The waist servo of our robot fish sits in a sealed pod under water, and this part closes the pod, holds the servo and carries the output shaft.

Heights count from the top of the servo's round boss, on the output axis. The boss is 17.95 mm across and 2 mm high. The case is 65 × 30 mm, its centre 16.5 mm ahead of the axis; its ears have holes at 73 × 17 mm and top faces at −9. The pod's rim is at +2, outside 98 × 40 mm, opening 82 × 32 mm with 6.5 mm corners, both centred on the case. It has an O-ring in its rim and M3 threads at 90 × 32 mm. The shaft needs a 12 × 21 × 5 ball bearing and a 12 × 22 × 5 lip seal. A thrust washer lies on top at +12.

Loads: 7.8 N·m from the servo, 171 N sideways on the shaft, 0.18 bar. One piece, fresh water.

Servo, bearing and seal must share one axis, or the spline binds and the seal wears. So one piece holds all three, milled from aluminium 6061-T6, with their seats bored in a single set-up and the outside anodised.

An 18 mm bore centres the servo's boss. Above it the 21 mm bearing seat starts at +1.5, on a shoulder 1.5 mm wide, and the 22 mm seal seat runs from +7 to the top. A 27 mm boss leaves 2.5 mm of wall round the seal and gives the washer its face at +12.

The plate is 4 mm thick and flat where it meets the O-ring. A spigot with 0.05 mm play on each side fits the pod's opening. It is cut away over the case, which leaves a post above each ear with two M3 threads 7 mm deep. At stall each of the four screws carries about 7,800 / (4 × 37.5) = 52 N. Countersunk holes take the lid's own screws.

The model, in CadQuery:

```python
"""Waist lid."""

import cadquery as cq

PITCH = {3: 0.5}  # by thread size; this part has M3 only
CLEAR = {3: 3.4}
SINK = {3: 6.72}  # heads of ISO 10642
LEAD_IN, EDGE_BREAK = 0.5, 0.3
M3_THREAD = 7

# The servo
LENGTH, WIDTH, OUTPUT, EARS, HOLES = 65, 30, 16, 80, (73, 17)
DROP, EAR_T, PILOT = 12, 3, 18
PILOT_H = 2

POD_RIM, POD_CORNER, SERVO_ROOM = 2, 4, 1
LID_T, LID_UNDER, LID_BOSS_Z, BEARING_W, SEAL_W, SEAL_GAP = 4, 0.5 - PILOT_H, 12, 5, 5, 0.5
BEARING_Z, SPIGOT_PLAY = LID_BOSS_Z - SEAL_W - SEAL_GAP - BEARING_W, 0.05
ROOM_R, BEARING, SEAL, BOSS = 6.5, 21, 22, 27

# What the servo asks of its pod and lid
middle, half_l, half_w = OUTPUT - LENGTH / 2, EARS / 2 + 9, WIDTH / 2 + 5
room_l, room_w = EARS + 2 * SERVO_ROOM, WIDTH + 2 * SERVO_ROOM
ear_top = EAR_T - DROP
top = POD_RIM + LID_T

lid = (
    cq.Workplane("XY", origin=(middle, 0, POD_RIM))
    .rect(2 * half_l, 2 * half_w)
    .extrude(LID_T)
    .edges("|Z")
    .fillet(POD_CORNER)
    .faces(">Z")
    .edges()
    .chamfer(EDGE_BREAK)
)

spigot = (
    cq.Workplane("XY", origin=(middle, 0, ear_top))
    .rect(room_l - 2 * SPIGOT_PLAY, room_w - 2 * SPIGOT_PLAY)
    .extrude(POD_RIM - ear_top)
    .edges("|Z")
    .fillet(ROOM_R - SPIGOT_PLAY)
)

# leaves a post for each of the servo's ears
servo_space = (
    cq.Workplane("XY", origin=(middle, 0, ear_top))
    .rect(LENGTH + SERVO_ROOM, room_w)
    .extrude(LID_UNDER - ear_top)
)

boss = (
    cq.Workplane("XY", origin=(0, 0, top))
    .circle(BOSS / 2)
    .extrude(LID_BOSS_Z - top)
    .faces(">Z")
    .edges()
    .chamfer(EDGE_BREAK)
)

lid = lid.union(spigot).cut(servo_space).union(boss)

# Blind threads, drilled three pitches deeper
lid = (
    lid.copyWorkplane(cq.Workplane("XY", origin=(middle, 0, ear_top)))
    .rarray(HOLES[0], HOLES[1], 2, 2)
    .circle(3 / 2)
    .cutBlind(M3_THREAD)
    .rarray(HOLES[0], HOLES[1], 2, 2)
    .circle((3 - PITCH[3]) / 2)
    .cutBlind(M3_THREAD + 3 * PITCH[3])
)

# Pilot, bearing and seal
lid = (
    lid.copyWorkplane(cq.Workplane("XY", origin=(0, 0, LID_BOSS_Z)))
    .pushPoints([(0, 0)])
    .hole(PILOT)
    .pushPoints([(0, 0)])
    .hole(BEARING, LID_BOSS_Z - BEARING_Z)
    .pushPoints([(0, 0)])
    .hole(SEAL, SEAL_W)
    .faces(">Z")
    .edges(cq.selectors.RadiusNthSelector(0))
    .chamfer(LEAD_IN / 2)
)

# Lid screws
lid = (
    lid.copyWorkplane(cq.Workplane("XY", origin=(middle, 0, top)))
    .rarray(2 * (half_l - POD_CORNER), 2 * (half_w - POD_CORNER), 2, 2)
    .cskHole(CLEAR[3], SINK[3], 90)
)

result = lid
```
